- Carries a 4.25 kg battery below an open well in a drone's frame.
- Datum: centre of the well, z = 0 on the frame's flat underside.
- The well is 123 mm (x) by 87 mm (y), and its full 87 mm must stay free down to the battery's foot.
- The battery stands on four rubber pads, 10 mm across and 3 mm high, at (±36, ±34). Its foot is at z = -28.
- The frame offers M4 bolts at (±32, ±56).
- Worst load: a landing at twice its weight, 83 N down through the pads.
- Rain and spray run down the well and must not collect.
- 2,000 a year.

A strap of sheet bent into a hat shape meets this with one part and no joints. It is 1.5 mm 5052-H32, 84 mm wide, laser-cut and bent four times.

The sides stand 87 mm apart inside, flush with the well, so the battery meets no ledge. The floor's top lies 31 mm below the frame: 28 mm to the battery's foot and 3 mm for the pads. Flanges turned outward take the four bolts.

Two windows of 26 × 60 mm let water through and save mass. They leave strips of 10, 12 and 10 mm. Each side carries 42 N, 10 mm inboard of its bend, which is 427 N mm on a section modulus of 12 mm³: 36 MPa, well under yield. The windows' 5 mm corners keep clear of the pads.

The model, in CadQuery:

```python
"""Battery stirrup, in the drone's coordinates: the brief's datum lies at (0, -135, 422)."""

import math
import cadquery as cq

CLEAR_M4 = 4.5
LEVEL, STEP = 450, 25
FLOOR = 3
REAR_FLOOR = LEVEL - STEP
BATTERY_Y = -135
BATTERY_WELL = (123, 87)
STIRRUP_T = 1.5
STIRRUP_W = 84
STIRRUP_FLANGE = 20
PAD_T = 3
STIRRUP_BOLTS = [(x, BATTERY_Y + y) for x in (-32, 32) for y in (-56, 56)]
BATTERY_Z = 394


def round_bends(body, spots, r):
    """Rounds the edges along x that pass through the given (y, z) spots."""
    return (
        body.edges("|X")
        .filter(lambda e: any(math.dist((e.Center().y, e.Center().z), spot) < 0.01 for spot in spots))
        .fillet(r)
    )


def make_stirrup():
    """Carries the battery under its well."""
    y, top, low = BATTERY_WELL[1] / 2 + STIRRUP_T / 2, REAR_FLOOR - FLOOR - STIRRUP_T / 2, BATTERY_Z - PAD_T - STIRRUP_T / 2
    h = STIRRUP_T / 2
    end = y + STIRRUP_FLANGE
    section = [
        (-end, top + h), (-y + h, top + h), (-y + h, low + h),
        (y - h, low + h), (y - h, top + h), (end, top + h),
        (end, top - h), (y + h, top - h), (y + h, low - h),
        (-y - h, low - h), (-y - h, top - h), (-end, top - h),
    ]
    stirrup = (
        cq.Workplane("YZ", origin=(0, BATTERY_Y, 0))
        .polyline(section)
        .close()
        .extrude(STIRRUP_W / 2, both=True)
    )

    # Sheet bends, with an inside radius of one thickness
    inside = [(BATTERY_Y + s * a, b) for s in (-1, 1) for a, b in ((y - h, low + h), (y + h, top - h))]
    outside = [(BATTERY_Y + s * a, b) for s in (-1, 1) for a, b in ((y + h, low - h), (y - h, top + h))]
    stirrup = round_bends(stirrup, inside, STIRRUP_T)
    stirrup = round_bends(stirrup, outside, 2 * STIRRUP_T)

    bolts = cq.Workplane("XY", origin=(0, 0, top - 2)).pushPoints(STIRRUP_BOLTS).circle(CLEAR_M4 / 2).extrude(4)
    windows = (
        cq.Workplane("XY", origin=(0, BATTERY_Y, low - 2))
        .pushPoints([(-19, 0), (19, 0)])
        .rect(26, 60)
        .extrude(4)
        .edges("|Z")
        .fillet(5)
    )
    return stirrup.cut(bolts).cut(windows)


result = make_stirrup()
```
